A flat three-core lead, 4.2 by 1.4 mm, leaves a small servo through its end wall. It gets bent and tugged every time the model is serviced, and the plastic edge would cut it. Design the piece that protects it there.

The opening is a notch in the bottom cover, 6 mm wide and 3.2 mm high, closed on top by the flat seam of the case above. The lead's centre lies 1.6 mm below that seam. From outer face to inner face the wall takes up 1.3 mm. The piece is threaded onto the lead, laid in place, and then the cover is screwed on, so it cannot need a fastener of its own. It must not be pulled out or pushed in, and it should keep most dust out.

Surroundings: grease inside, outdoor use. Quantity: 200,000 a year.

The part has to flex with the lead and be gripped by the closing cover, so it is rubber, pressed in a mould. NBR stands the grease, but plain NBR cracks outdoors, where ozone attacks it wherever it is stretched, as the nose is at every bend of the lead. So the order must name a black NBR/PVC blend, which stands both grease and weather.

A neck 6 mm wide and 1.3 mm long fills the notch. I make it 3.6 mm high for a 3.2 mm opening. Closing the cover takes up 0.4 mm of the 2.2 mm of rubber above and below the lead, 18%, which grips the lead and fills the gap.

Flanges on both sides of the wall stop it from moving either way. The outer one is 7.2 by 4.8 mm and 1.3 mm thick, the inner one 1 mm thick and just as wide.

Outside, a nose 3.2 mm long tapers at 5 degrees, so the lead bends over soft rubber instead of at the wall. The slot through the middle is 4.2 by 1.4 mm with round ends, the lead's own size, so the piece threads on and closes round it when squeezed.

CAD program (CadQuery, mm):

```python
"""Grommet. Along z, which is the lead's axis; the flange lies on the case at z = 0, and y is up."""

import cadquery as cq

CASE_L = 40.5
WALL = 1.2
CORNER_R = 0.4
LOW_SEAM_Z = 6.6
COVER_L = 40.3
WIRE_D, LEAD_Z = 1.4, 5
GROMMET_W, GROMMET_H, GROMMET_T = 7.2, 4.8, 1.3
NOSE_W, NOSE_H, NOSE_L, NOSE_TAPER = 6.4, 3.8, 3.2, 5
GROMMET_NECK_W, GROMMET_NECK_Z, GROMMET_BACK_T = 6, 3.4, 1
GROMMET_SLOT = (3 * WIRE_D, WIRE_D)
GROMMET_SQUEEZE = 0.4  # closing the cover presses the 2.2 of rubber above and below the lead by 18%
GROMMET_NECK_L = WALL + (CASE_L - COVER_L) / 2

neck_h = LOW_SEAM_Z - GROMMET_NECK_Z + GROMMET_SQUEEZE
neck_y = GROMMET_NECK_Z - GROMMET_SQUEEZE / 2 - LEAD_Z

flange = cq.Workplane("XY").rect(GROMMET_W, GROMMET_H).extrude(GROMMET_T).edges("|Z").fillet(CORNER_R)
nose = (
    cq.Workplane("XY", origin=(0, 0, GROMMET_T))
    .placeSketch(cq.Sketch().rect(NOSE_W, NOSE_H).vertices().fillet(NOSE_H / 3))
    .extrude(NOSE_L, taper=NOSE_TAPER)
)

# neck and inner flange
neck = cq.Workplane("XY", origin=(0, neck_y, -GROMMET_NECK_L)).box(
    GROMMET_NECK_W, neck_h, GROMMET_NECK_L, centered=(True, False, False)
)
back = cq.Workplane("XY", origin=(0, neck_y, -GROMMET_NECK_L - GROMMET_BACK_T)).box(
    GROMMET_W, neck_h + CORNER_R, GROMMET_BACK_T, centered=(True, False, False)
)

slot = cq.Workplane("XY").slot2D(*GROMMET_SLOT).extrude(GROMMET_T + NOSE_L, both=True)

result = flange.union(nose).union(neck).union(back).cut(slot)
```
